This is the negative electrode for one flat-wound roll of a lithium iron phosphate cell. Positions are from the centre of the roll's foot: x along the roll, y across, z up.

- The cathode beside it has 50 turns, 0.175 mm thick, from z = 2 to 182.7. Every part of its coat must face anode, with about 1 mm to spare at the edges.
- Two separators of 0.016 mm run from z = 0 to 184.7 and must stand past the anode at both edges.
- The finished roll has room for 170.3 x 34.3 mm, of which the separators' outer skin takes 0.16 mm all round.
- The coat that balances this cathode makes a strip 0.12 mm thick.
- It delivers 140 A, and 250 A for 30 s, to a copper plate of 42 x 56 mm. The plate is centred at x = 45, y = -17.1, with its underside at z = 191.7. Its middle, 8 mm in radius, is kept for another weld.
- Make 1,000,000 a year.

Lithium plates out as metal wherever cathode has no anode opposite it, so coverage decides the shape. The anode runs from z = 1 to 183.7, which is 1 mm past the cathode and 1 mm short of the separators at each edge. It has 52 turns to the cathode's 50: it starts one turn earlier, inside, and ends one turn later, outside.

The foil is copper, because aluminium would take up lithium at this potential. It is coated with graphite on both faces and wound flat with the other strips.

A hundred tabs of 0.01 mm foil, cut from the bare upper edge, gather into a bundle 1 mm thick and 40 mm wide. Its 40 mm² carries 3.5 A/mm², and 6.3 for the 30 s peak.

The bundle folds in a half circle up to the plate and laps it by 14 mm, from y = 9.9 to -4.1. That ends 13 mm from the plate's centre.

The model, in CadQuery:

```python
"""Anode A. Its 52 turns are drawn as six closed bands, of up to ten turns each."""

import cadquery as cq

WIDTH, THICK, HEIGHT = 173.7, 71.7, 204.8
POLE_PITCH, POLE_TOP = 90, 5.4  # heights count from the lid's top face
MINUS_X = POLE_PITCH / 2
FILM = 0.1
CAN_W = WIDTH - 4 * FILM
CAN_T = THICK - 2 * FILM
WALL = 0.8  # of the cell's can, floor included
LID = 2
CAN_Z = POLE_TOP - HEIGHT + FILM
PAD_H = 1
RECESS = 0.3
RING = 2.5
RING_Z = PAD_H - LID + RECESS
PLAY = 0.5
CORE_W = CAN_W - 2 * (WALL + PLAY + 2 * FILM)
CORE_T = CAN_T - 2 * (WALL + PLAY + FILM)
TRAY = 1.2
TRAY_Z = -LID - 0.2
CUP_H = TRAY_Z - RING_Z + RING  # from here to LINK_Z, the copper plate's top: what lies between lid and plate
RIM_H = 0.5
STEM_PROUD = 0.3
LINK_Z = TRAY_Z - CUP_H - TRAY - RIM_H - STEM_PROUD
CU_LINK = 1
TAB_W, TAB_Y, TAB_FOOT, TAB_LAP, TAB_Z = 40, 27, 24, 14, LINK_Z - 7
TAB_RISE, TAB_ROOT = 1, 0.5
SPACER = 0.5
CORE_Z = CAN_Z + WALL + SPACER + FILM
ROLL_H = TAB_Z - TAB_RISE - CORE_Z
TURNS, GROUP = 50, 10
RUN_OUT = 1  # further turns of anode inside the first turn of cathode, and outside the last
CATHODE, ANODE, SEPARATOR, OVERHANG = 0.175, 0.12, 0.016, 1  # strips with their coats
CU_FOIL = 0.01
CU_TAB = 2 * TURNS * CU_FOIL
PITCH = GROUP * (CATHODE + ANODE + 2 * SEPARATOR)
ROLL_R = (CORE_T - 2 * FILM) / 4
SKIN_R = ROLL_R - GROUP * SEPARATOR  # under the separator's closing turns
EYE_R = SKIN_R - 2 * RUN_OUT * ANODE - PITCH * TURNS / GROUP
FLAT = CORE_W - 2 * (FILM + ROLL_R)  # the straight run between the round ends


def tab_bundle(thickness, link):
    # One electrode's hundred limp foil tabs, folded under the connector, as a solid strip
    r = (LINK_Z - link - TAB_Z) / 2
    return (
        cq.Workplane("YZ")
        .moveTo(-TAB_FOOT, 0)
        .lineTo(0, 0)
        .threePointArc((r, r), (0, 2 * r))
        .lineTo(-TAB_LAP, 2 * r)
        .lineTo(-TAB_LAP, 2 * r - thickness)
        .lineTo(0, 2 * r - thickness)
        .threePointArc((r - thickness, r), (0, thickness))
        .lineTo(-TAB_FOOT, thickness)
        .close()
        .extrude(TAB_W / 2, both=True)
    )


def turns(bands, z, height):
    """Flat turns, each band running from an inner to an outer radius."""
    wound = cq.Workplane("XY")
    for inner, outer in bands:
        ring = (
            cq.Workplane("XY", origin=(0, 0, z))
            .slot2D(FLAT + 2 * outer, 2 * outer)
            .slot2D(FLAT + 2 * inner, 2 * inner)
            .extrude(height)
        )
        wound = wound.add(ring)
    return wound.combine()


def electrode(bands, inset, tab_x, tabs):
    """A coated strip, narrower than the separator; tabs cut from its bare edge are gathered above the roll."""
    top = ROLL_H + TAB_RISE
    strip = turns(bands, inset, ROLL_H - 2 * inset)
    edge = turns(bands, ROLL_H - inset, inset + TAB_RISE).intersect(
        cq.Workplane("XY", origin=(tab_x, 0, 0)).rect(TAB_W, CORE_T).extrude(top + 1)
    )
    root = (
        cq.Workplane("XY", origin=(tab_x, 0, top - TAB_ROOT))
        .rect(TAB_W, 2 * bands[-1][1])
        .extrude(TAB_ROOT)
    )
    return (
        strip.union(edge)
        .union(root)
        .union(tabs.translate((tab_x, TAB_Y - ROLL_R, top)))
    )


# The anode begins and ends the roll, so that it faces all of the cathode
extra = RUN_OUT * ANODE
middles = [EYE_R + extra + k * PITCH for k in range(TURNS // GROUP + 1)]
half = GROUP * ANODE / 2
bands = [(max(EYE_R, r - half), min(SKIN_R, r + half)) for r in middles]

result = electrode(bands, OVERHANG, MINUS_X, tab_bundle(CU_TAB, CU_LINK))
```
